- Moves air through a 60 mm fan toward its rear: about 13 l/s free, 47 Pa blocked, at 5,000 rpm.
- Datum: on the axis, z = 0 at the rear face of the fan's frame.
- Driven by a steel rotor cup, 28 mm in diameter, from z = 8.5 to its closed end at z = 22.4. The cup turns counterclockwise, seen from the front. It must run true on the cup and not slip.
- Frame: throat 57 mm across at z = 13, slightly wider in front of it and flaring behind; tip clearance 0.5 to 1 mm at the throat. Struts and motor seat reach up to z = 3.2, and the front face is at z = 25.
- A flat of at least 26 mm diameter is needed in front for a label.
- Inlet air at 35 °C; UL 94 V-0.
- Quantity: 30,000 a year.

Seven blades share the circle at 51.4 degrees each, and each spans only 45. Seen along the axis they don't overlap, so a mould of two halves makes the piece without slides. The halves meet between the blades on faces with 3 degrees of draft. The material is glass-filled V-0 PBT, for stiffness at speed.

The blades are 55.6 mm across, which leaves 0.7 mm at the throat. Along the axis they are 1.3 mm thick at the edges and 1.9 mm in the middle.

The hub is 32 mm in diameter, with a 1.8 mm wall round the cup. A 3 mm land at the closed end, 27.9 mm in bore, presses on the 28 mm cup and centres it. Behind the land the bore widens with draft, and glue in that taper carries the torque.

The hub runs from z = 5 to 24, clear of the struts and 1 mm inside the front face. The sprue enters at the middle of its front, where the label hides the scar.

The model, in FreeCAD:

```python
"""Impeller."""

import FreeCAD as App
import Part
from FreeCAD import Vector
from math import cos, radians, sin, tan

FAN_L = 25
DRAFT, ROOT_R = 1, 0.5
GATE_D = 3.4
DIMPLE_D = 5.4
DIMPLE_H = 0.4
HUB_D = 32
HUB_Z = 5
HUB_TOP = 24
HUB_EDGE = 2.4
BLADES, BLADE_D, BLADE_AT, BLADE_SWEEP, BLADE_SPAN = 7, 55.6, 98, 16, 45
BLADE_ROOT_Z, BLADE_TIP_Z = (19, 6.5), (22.2, 6.5)  # leading edge, trailing edge
BLADE_CAMBER, BLADE_EDGE, BLADE_T = 1.4, 1.3, 1.9  # measured along the axis
SHUT_DRAFT = 3  # where the mould's halves meet between the blades
CUP_D = 28
CUP_Z = (8.5, 22.4)
CUP_GRIP = 0.1
LAND = 3


def lean(height):
    """What the moulds' draft takes over a height."""
    return height * tan(radians(DRAFT))


def polar(r, angle, z=0):
    return Vector(r * cos(radians(angle)), r * sin(radians(angle)), z)


def turned(*points):
    """A solid of revolution about z, from (radius, height) points."""
    outline = [Vector(r, 0, z) for r, z in points]
    face = Part.Face(Part.makePolygon(outline + outline[:1]))
    return face.revolve(Vector(0, 0, 0), Vector(0, 0, 1), 360)


def round_top(solid, radius):
    """Fillet the topmost edge of a solid of revolution."""
    return solid.makeFillet(radius, [max(solid.Edges, key=lambda e: e.CenterOfMass.z)])


def loft(ribs):
    """A smooth solid through closed polygons."""
    wires = [Part.makePolygon(rib + rib[:1]) for rib in ribs]
    return Part.makeLoft(wires, True, False, False, 8)


def gate_dimple():
    """A ring sunk round a sprue's foot, which takes the burr of the cut."""
    return turned((GATE_D / 2, -DIMPLE_H), (DIMPLE_D / 2, -DIMPLE_H), (DIMPLE_D / 2, DIMPLE_H), (GATE_D / 2, DIMPLE_H))


def blade_stations():
    """From leading to trailing edge: a blade's middle at root and tip, and its thickness."""
    for s in (0, 0.25, 0.5, 0.75, 1):
        belly, angle = 4 * s * (1 - s), BLADE_AT - s * BLADE_SPAN
        root_z, tip_z = (lead + s * (trail - lead) + belly * BLADE_CAMBER for lead, trail in (BLADE_ROOT_Z, BLADE_TIP_Z))
        root, tip = polar(HUB_D / 2, angle, root_z), polar(BLADE_D / 2, angle + BLADE_SWEEP, tip_z)
        overrun = (tip - root) * 0.08  # into the hub, and past the tip circle
        yield root - overrun, tip + overrun, BLADE_EDGE + belly * (BLADE_T - BLADE_EDGE)


def make_blade():
    ribs = []
    for root, tip, thick in blade_stations():
        half = Vector(0, 0, thick / 2)
        ribs.append([root - half, tip - half, tip + half, root + half])
    tip_cylinder = Part.makeCylinder(BLADE_D / 2, FAN_L)
    return loft(ribs).common(tip_cylinder)


def behind_blade():
    """All that lies behind the middle of a blade, along the axis; it widens with draft at both edges and at the tip."""
    ribs, slope = [], tan(radians(SHUT_DRAFT))
    for (root, tip, _), way in zip(blade_stations(), (1, 0.5, 0, -0.5, -1)):
        down = Vector(root.y - tip.y, tip.x - root.x, 0).normalize() * (way * slope) - Vector(0, 0, 1)
        inner, outer = root + down * root.z, tip + down * tip.z
        outer = outer + (outer - inner).normalize() * (slope * tip.z)
        ribs.append([inner, outer, tip, root])
    return loft(ribs)


rim, height, seat, land_z = HUB_D / 2, HUB_TOP - HUB_Z, (CUP_D - CUP_GRIP) / 2, CUP_Z[1] - LAND
blade = make_blade()
pad = behind_blade().common(
    turned((0, HUB_Z), (rim + 0.1, HUB_Z), (rim + 0.1 + lean(height), HUB_TOP), (0, HUB_TOP))  # draft the other way
)

impeller = round_top(
    turned((0, HUB_Z), (rim, HUB_Z), (rim - lean(height), HUB_TOP), (0, HUB_TOP)), HUB_EDGE
)
for tool in (blade, pad):
    for i in range(BLADES):
        impeller = impeller.fuse(tool.rotated(Vector(0, 0, 0), Vector(0, 0, 1), i * 360 / BLADES))
impeller = impeller.removeSplitter()

# The land at the end centres the rotor cup; the glue in the taper holds and drives it
cup = turned((0, HUB_Z), (seat + lean(land_z - HUB_Z), HUB_Z), (seat, land_z), (seat, CUP_Z[1]), (0, CUP_Z[1]))
impeller = impeller.cut(round_top(cup, ROOT_R))
impeller = impeller.cut(gate_dimple().translated(Vector(0, 0, HUB_TOP)))

result = impeller
Part.show(result)
```
